Please design the piece that joins a satellite antenna to the top of its mast on a drone.

Datum is the antenna's underside, flat over 38 mm. It has two M3 threads, 6 mm deep and 19 mm apart, centred on the axis. The mast is a 4 mm aluminium rod on the same axis, cut to whatever length suits you.

The antenna weighs 24 g and contains a compass, so your piece must not be magnetic, and the antenna must not turn on the mast. Mast and antenna together should sway at about 30 Hz, below the rotors' 40 Hz, which leaves little for this piece: keep it to a few grams and low. It lives outdoors. 60 a year.

A non-magnetic piece with everything on one axis suggests turned 6061, anodised for the weather. The result weighs under 4 g against the antenna's 24 g.

The flange is 26 mm across and 2 mm thick, just enough to carry two 3.4 mm holes 19 mm apart. M3 × 6 screws from below then reach 4 mm into the antenna. They sit beside the compass, so they must be non-magnetic too: titanium, not steel. Two screws also fix its heading, once the seat is bonded to the mast in the right direction.

Below the flange a 7 mm neck holds the rod in a socket 4.2 mm wide and 8 mm deep, with 0.1 mm of glue all round and a 1.4 mm wall. The neck flares by 2 mm into the flange and still clears the screw heads by about 1 mm. Total height is 12 mm.

The mast's length sets the sway. Cut the rod to leave 120 mm free between its foot and the seat: at the antenna it then yields 1 mm to 1.07 N, and with about 29 g up there it sways at √(1070 / 0.029) / 2π = 31 Hz.

CAD program (CadQuery, mm):

```python
"""Antenna seat. Its lower end lies on z = 0, and the antenna's underside, the brief's datum, on z = 12."""

import cadquery as cq

M3_CLEAR = 3.4
LEAD_IN = 0.5
BOND = 0.2  # play of a bonded seat
MAST_D = 4  # mast and antenna sway at about 30 Hz, under the rotors' 40
MAST_NECK = 7
SEAT_D, SEAT_T, SEAT_H, SEAT_SEATED = 26, 2, 12, 8
SEAT_SCREWS = [(-9.5, 0), (9.5, 0)]

SEAT_OUTSIDE = [(MAST_NECK / 2 - LEAD_IN, 0), (MAST_NECK / 2, LEAD_IN), (MAST_NECK / 2, SEAT_H - SEAT_T - 2), (MAST_NECK / 2 + 2, SEAT_H - SEAT_T), (SEAT_D / 2, SEAT_H - SEAT_T),
                (SEAT_D / 2, SEAT_H)]

seat = (
    cq.Workplane("XZ")
    .polyline([(0, 0), *SEAT_OUTSIDE, (0, SEAT_H)])
    .close()
    .revolve(360, (0, 0, 0), (0, 1, 0))
    .faces("<Z")
    .workplane()
    .cskHole(MAST_D + BOND, MAST_D + BOND + 2 * LEAD_IN, 90, depth=SEAT_SEATED)
    .faces(">Z")
    .workplane()
    .pushPoints(SEAT_SCREWS)
    .hole(M3_CLEAR)
)

result = seat
```
